- Turns an encoder's spindle with a motor shaft, without backlash, though their axes don't quite line up.
- Datum: the shaft's end face beside its tenon, z = 0, toward the encoder; mm.
- Shaft tenon: 3 wide, from z = 0 to 4.4, on a 16 mm stub. Its middle is missing, over 10 at the tip and 5 at the root.
- Spindle tenon: 3 wide, 8 long, at right angles to the first, with its tip at z = 7.6 and its root at z = 12.
- Both parts may shift 0.6 along the axis.
- The encoder is fitted blind: a tenon may arrive 0.6 aside or 8° round.
- Surrounding bore: 22, narrowing to 18 at z = 12.1.
- Only small bearings are driven. Up to 4000 rpm, about 100 °C.
- 10,000 a year.

Two crossed tenons suit an Oldham disc: a slot in each end, at right angles, lets it slide sideways while it turns both shafts alike. Glass-filled PBT stands the heat and slides on steel without grease.

Backlash would show as a position error, so the slots are 2.96 wide on 3 mm tenons. Moulding alone doesn't hold that grip; the flanks are moulded with stock and milled to size. A lead-in 0.8 wide and 1.4 deep on each flank catches a tenon that arrives aside or turned. The spindle's tenon has room for its 8°; the shaft's longer one meets the disc's end face beyond 6.7°, so the disc goes on the shaft first, in sight, and the encoder after it.

The disc is 10.8 long in a space of 12, which leaves 0.6 at each end. The slots are 4.4 deep, so the tenons' tips have the same room. At 14 across it reaches both lugs of the shaft's tenon and clears the bore around it. The outside tapers 1° from the parting line at mid-length. A 5 mm hole runs through.

The model, in CadQuery:

```python
"""Coupling. An Oldham disc: a slot in each end, at right angles, which grips the tenons without backlash behind its lead-in.

z = 0 is the disc's end toward the motor, which stands 0.6 from the shaft's end face; z runs toward the encoder.
"""

import math

import cadquery as cq

TENON_W = 3
TENON_H = 4.4
COUPLING_D = 14
COUPLING_BORE = 5
COUPLING_L = 10.8
COUPLING_GRIP = 0.04
SLOT_LEAD_W, SLOT_LEAD_H = 0.8, 1.4  # the spindle's tenon enters 0.6 aside or 8 degrees round, the shaft's 0.6 aside or 6.7 degrees round

stock = 0.0

draft = COUPLING_L / 2 * math.tan(math.radians(1))

coupling = (
    cq.Workplane("XZ")
    .polyline([
        (COUPLING_BORE / 2 + draft, 0),
        (COUPLING_D / 2 - draft, 0),
        (COUPLING_D / 2, COUPLING_L / 2),
        (COUPLING_D / 2 - draft, COUPLING_L),
        (COUPLING_BORE / 2 + draft, COUPLING_L),
        (COUPLING_BORE / 2, COUPLING_L / 2),
    ])
    .close()
    .revolve(360, (0, 0, 0), (0, 1, 0))
)

half = (TENON_W - COUPLING_GRIP) / 2
for across, mouth, inward in (("XZ", COUPLING_L, -1), ("YZ", 0, 1)):
    flank = [
        (half + SLOT_LEAD_W, mouth),
        (half - stock, mouth + inward * SLOT_LEAD_H * (1 + stock / SLOT_LEAD_W)),
        (half - stock, mouth + inward * TENON_H),
    ]
    slot = (
        cq.Workplane(across)
        .polyline(flank + [(-u, z) for u, z in reversed(flank)])
        .close()
        .extrude(COUPLING_D, both=True)
    )
    coupling = coupling.cut(slot)

result = coupling
```
